Eight spring contacts in an RJ45 socket need a holder that fixes their roots and keeps their tips in line. With y from the socket's face and z from the cable axis, the springs stand at 1.02 mm pitch across the centre; their roots, 1.0 x 0.46, pass rearward alternately at z 2.6 and -0.4 into a board at y 17.3. Their 0.37 wide tips lie at y 1.7 and must be free to rise. The housing's pocket is 10.7 wide with its roof at z 5.95, both drawn in by 0.5° toward a front wall at y 1.3; a sill there falls from z 3.55 to 2.6 at y 2.1, and a floor lies at z -3. Solder tails stand 0.5 proud of the board at x ±1.35 and ±4.05, z 4.25 to 5.35. A plug lifts the springs at y 7 with 15 N in all. The yearly need is 1,000,000, in V-0 material, for -40 to 70 °C.

The tips leave room for comb teeth only about 0.5 thick, so I choose PA6 V0, which fills them. The comb's slots are 0.5 wide, 0.065 clear on each side of a tip, and open above so that the tips can rise.

A wall 1.2 thick stands against the board. Its slots are 0.96 x 0.44, slightly smaller than the roots, and grip them all round.

The plug's 15 N acts about 9 in front of this wall and tries to tilt it. Three posts, at x 0 and ±2.7, pass between the solder tails and prop the wall against the pocket's roof. Small ribs on top and sides are crushed by 0.02 and centre the row of springs.

The canopy slopes down at the rear to clear the tails. The mould needs one slide, for the back and the root slots.

Nylon creeps, which will cost some contact force; that has to be measured.

CAD program (FreeCAD, mm):

```python
"""Contact holder."""

import FreeCAD as App
import Part
from FreeCAD import Vector
from math import cos, radians, sin, tan

DRAFT = 0.5
PLAY, CRUSH = 0.1, 0.02
SOCKET_ROOF = 2.6
PLUG_STOP_Z = -3
CONTACT_PITCH = 1.02
CONTACT_X = [(pin - 3.5) * CONTACT_PITCH for pin in range(8)]
POCKET_W = 10.7
POCKET_Z = 5.95
FRONT_WALL = 1.3
SPRING_T = 0.46
ROOT_W = 1
SPRING_R = 1.65
SPRING_SLOPE = 22
KNEE_Y = 7
KNEE_Z = 1.15
TIP_Y = 1.7
TAIL_OUT = 0.5
SILL_Y = 2.1
HIGH, LOW = (2.6, 15.2, 10, 40), (-0.4, 12.6, 9, 13)  # z of the tail, y of its bend, y of the crest, angle from knee to crest
SPRING_PLACES = [(x, (HIGH, LOW)[pin % 2][0]) for pin, x in enumerate(CONTACT_X)]
CANOPY_W, CANOPY_Z, CANOPY_T, HOLDER_W, HOLDER_T, HOLDER_PLAY = 10.1, 4.8, 0.9, 9.3, 1.2, 0.3
HOLDER_SHOULDER, HOLDER_SLOPE_L, GUIDE_X, GUIDE_W = 3.35, 2.3, 4.5, 0.8
COMB_L, COMB_SLOT = 2, 0.5
BOARD_Y = 17.3
BOARD_T = 1.6
IDC_PITCH = 2.7


def lean(length, angle=DRAFT):
    """What the draft takes off a face over this length."""
    return length * tan(radians(angle))


def spring_corners(tail_z, bend_y, crest_y, rise):
    """The corners of a spring's centre line in y and z, from its tail to its tip."""
    slope = radians(SPRING_SLOPE)
    ramp, down = Vector(cos(slope), -sin(slope), 0), Vector(-sin(slope), -cos(slope), 0)
    centre = Vector(KNEE_Y, KNEE_Z + SPRING_T / 2 + SPRING_R, 0)
    knee = centre + (down + ramp * lean(1, (SPRING_SLOPE + rise) / 2)) * SPRING_R
    return [(BOARD_Y + BOARD_T + TAIL_OUT, tail_z), (bend_y, tail_z), (crest_y, knee.y + lean(crest_y - knee.x, rise)), (knee.x, knee.y),
            (TIP_Y, knee.y + lean(knee.x - TIP_Y, SPRING_SLOPE))]


def profile(points, width, x=0):
    """A solid with this outline in y and z, its width centred on x."""
    corners = [Vector(x - width / 2, y, z) for y, z in points]
    return Part.Face(Part.makePolygon(corners + corners[:1])).extrude(Vector(width, 0, 0))


tip_y, tip_z = spring_corners(*HIGH)[-1]
TIP_EDGE = (tip_y - SPRING_T / 2 * sin(radians(SPRING_SLOPE)), tip_z - SPRING_T / 2 * cos(radians(SPRING_SLOPE)))
SILL_Z = SOCKET_ROOF + (TIP_EDGE[1] - SOCKET_ROOF) * (SILL_Y - FRONT_WALL) / (SILL_Y - TIP_EDGE[0])
ROOT_Y = BOARD_Y - HOLDER_T

front, slope_y = FRONT_WALL + HOLDER_PLAY, BOARD_Y - HOLDER_SLOPE_L
top, foot = CANOPY_Z + CANOPY_T, PLUG_STOP_Z + 2 * PLAY

# Wall that roots the springs, and the canopy that slides into the housing's pocket
holder = profile(
    [(front, CANOPY_Z), (slope_y - 0.4, CANOPY_Z), (ROOT_Y, HOLDER_SHOULDER - 0.2), (ROOT_Y, foot), (BOARD_Y, foot),
     (BOARD_Y, HOLDER_SHOULDER), (slope_y, top), (front, top)],
    CANOPY_W)
half = [(HOLDER_W / 2 - PLAY / 2, foot), (HOLDER_W / 2 + PLAY / 2, CANOPY_Z), (CANOPY_W / 2, CANOPY_Z), (CANOPY_W / 2, top)]
corners = [Vector(x, 0, z) for x, z in half + [(-x, z) for x, z in reversed(half)]]
outline = Part.Face(Part.makePolygon(corners + corners[:1])).extrude(Vector(0, BOARD_Y, 0))
# Each slot grips a root all round
slot_w, slot_h = ROOT_W - 2 * CRUSH, SPRING_T - CRUSH
root_slots = [Part.makeBox(slot_w, BOARD_Y, slot_h, Vector(x - slot_w / 2, 0, z - slot_h / 2)) for x, z in SPRING_PLACES]
holder = holder.common(outline).cut(root_slots)

# Comb that keeps the tips apart; its slots are open above, so that the tips can rise
comb = profile(
    [(front, CANOPY_Z), (front, SILL_Z), (SILL_Y + HOLDER_PLAY, SOCKET_ROOF), (front + COMB_L, SOCKET_ROOF),
     (front + COMB_L, CANOPY_Z)],
    CANOPY_W)
comb_slots = [Part.makeBox(COMB_SLOT, COMB_L, top - SOCKET_ROOF, Vector(x - COMB_SLOT / 2, front, SOCKET_ROOF)) for x in CONTACT_X]
holder = holder.fuse(comb).cut(comb_slots)

# Ribs that are crushed on the pocket's roof and sides: they take the springs' force and centre the row in the socket
for side in 1, -1:
    rib = profile(
        [(front, top), (slope_y, top), *[(y, POCKET_Z - lean(BOARD_Y - y) + CRUSH) for y in (slope_y - 0.3, front + 0.5)]],
        GUIDE_W, side * GUIDE_X)
    holder = holder.fuse(rib)
    for y in front + COMB_L / 2, slope_y - COMB_L / 2:
        x = side * (POCKET_W / 2 - lean(BOARD_Y - y) + CRUSH - GUIDE_W / 2)
        holder = holder.fuse(Part.makeCylinder(GUIDE_W / 2, CANOPY_T, Vector(x, y, CANOPY_Z)))

# Posts between the solder tails prop the wall against the pocket's roof, so that a plug can't lift the springs' roots
for x in -IDC_PITCH, 0, IDC_PITCH:
    post = profile(
        [(slope_y, top), (BOARD_Y, HOLDER_SHOULDER),
         *[(y, POCKET_Z - lean(BOARD_Y - y) + CRUSH) for y in (BOARD_Y - PLAY, slope_y + 0.5)]],
        GUIDE_W, x)
    holder = holder.fuse(post)

result = holder.removeSplitter()
Part.show(result)
```
